Design the wheel that drives a small robot's track. Measure along its axis from the track's middle plane, outboard positive.

- Motor side: a steel hexagon shaft, 3 mm across flats, bare from −43.9 to its tip at −16.4. It turns at 60 rpm and gives 0.46 N m when stalled. A 12 mm hole in the frame surrounds the axis from −29.4 to −7.8.
- Outboard: a fixed round stub, 7.98 across, from +7.8 to its tip at +1.2. Shaft and stub are the only supports and may be slightly out of line.
- Thrust faces stand at −7.8 and +7.8.
- Track: links of 9.65 pitch with round barrels 6 across; the pins run 18.64 from the axis. Between barrels the links' inner face lies 19.6 from the axis. Guide horns stand 8.2 either side of the middle. In turns a link arrives up to 1.2 off centre.

Use is indoors. Two go on each robot, so 40 a year.

A pin radius of 18.64 at 9.65 pitch means twelve teeth. Their round seats have a radius of 3.3 for the 6 mm barrels, and the tips are chamfered by 0.8 to slip between the horns. A 15 mm width leaves 0.3 to each thrust face.

A 10 mm spindle reaches inboard to −35.5 through the frame hole, with 1 mm all round. It is printed in PLA with the outboard face down and the spindle up. A printed hexagon would vary in size, so the socket is drilled and broached to 3.1 across flats, 14 long. Beyond it the bore opens to 4.5, which lets the broach out.

Stalled, the spindle sees 16 × 460 × 10 / (π × (10⁴ − 4.5⁴)) = 2.4 MPa of shear. Each flat takes about 460 / (6 × 0.58) = 132 N, or 12 MPa over its loaded half.

The outboard bore is 8.48, half a millimetre loose, so the wheel can lean between its supports.

The model, in CadQuery:

```python
"""Spindle cog. The spindle points inboard, along -z."""

import math
import cadquery as cq

LEAD_IN = 0.4
PITCH = 9.65
KNUCKLE_R = 3
TEETH, COG_W, COG_TIP_R, SEAT_R, SEAT_PLAY = 12, 15, 19, 3.3, 0.15
PITCH_R = PITCH / 2 / math.sin(math.pi / TEETH)
BEARING_ID = 8
TOOTH_CHAMFER = 0.8
SPINDLE_D = 10
SPINDLE_L = 28
STUB_PLAY = 0.5
HEX_PLAY, HEX_L, HEX_RELIEF = 0.1, 14, 4.5
STUB_D = BEARING_ID - 0.02
STUB_L = 6.6
HEX_AF = 3


def toothed_disc():
    """The tips are chamfered on both faces, to slip in between the horns."""
    seats = (
        cq.Workplane("XY")
        .polarArray(PITCH_R - KNUCKLE_R - SEAT_PLAY + SEAT_R, 0, 360, TEETH)
        .circle(SEAT_R)
        .extrude(COG_W, both=True)
    )
    bevel = (
        cq.Workplane("XZ")
        .polyline([
            (COG_TIP_R - TOOTH_CHAMFER, COG_W / 2),
            (COG_TIP_R + TOOTH_CHAMFER, COG_W / 2 - 2 * TOOTH_CHAMFER),
            (COG_TIP_R + TOOTH_CHAMFER, COG_W / 2),
        ])
        .close()
        .revolve(360, (0, 0, 0), (0, 1, 0))
    )
    return (
        cq.Workplane("XY")
        .circle(COG_TIP_R)
        .extrude(COG_W / 2, both=True)
        .cut(seats)
        .edges("|Z")
        .filter(lambda e: abs(math.hypot(e.Center().x, e.Center().y) - COG_TIP_R) < 0.01)
        .fillet(0.8)
        .cut(bevel)
        .cut(bevel.mirror("XY"))
    )


def hexagon(across_flats, length):
    """With a flat toward x."""
    return (
        cq.Workplane("XY")
        .transformed(rotate=(0, 0, 30))
        .polygon(6, across_flats / math.cos(math.pi / 6))
        .extrude(length)
    )


face, tip, journal, relief = COG_W / 2, -COG_W / 2 - SPINDLE_L, (STUB_D + STUB_PLAY) / 2, HEX_RELIEF / 2
floor = face - STUB_L - 1

spindle = cq.Workplane("XY").circle(SPINDLE_D / 2).extrude(tip).faces("<Z").edges().chamfer(LEAD_IN)

# greased bore for the outer frame's stub, and a way out for the broach
bore = (
    cq.Workplane("XZ")
    .polyline([
        (0, face),
        (0, tip + HEX_L - relief),
        (relief, tip + HEX_L),
        (relief, floor - journal + relief),
        (journal, floor),
        (journal, face - LEAD_IN),
        (journal + LEAD_IN, face),
    ])
    .close()
    .revolve(360, (0, 0, 0), (0, 1, 0))
)

# broached socket for the gearbox's 3 mm hexagon shaft
socket = hexagon(HEX_AF + HEX_PLAY, HEX_L).translate((0, 0, tip))
mouth = cq.Solid.makeCone(HEX_AF / 2 + 0.8, HEX_AF / 2 - 0.2, 1, pnt=cq.Vector(0, 0, tip))

result = toothed_disc().union(spindle).cut(bore).cut(socket).cut(cq.Workplane(obj=mouth))
```
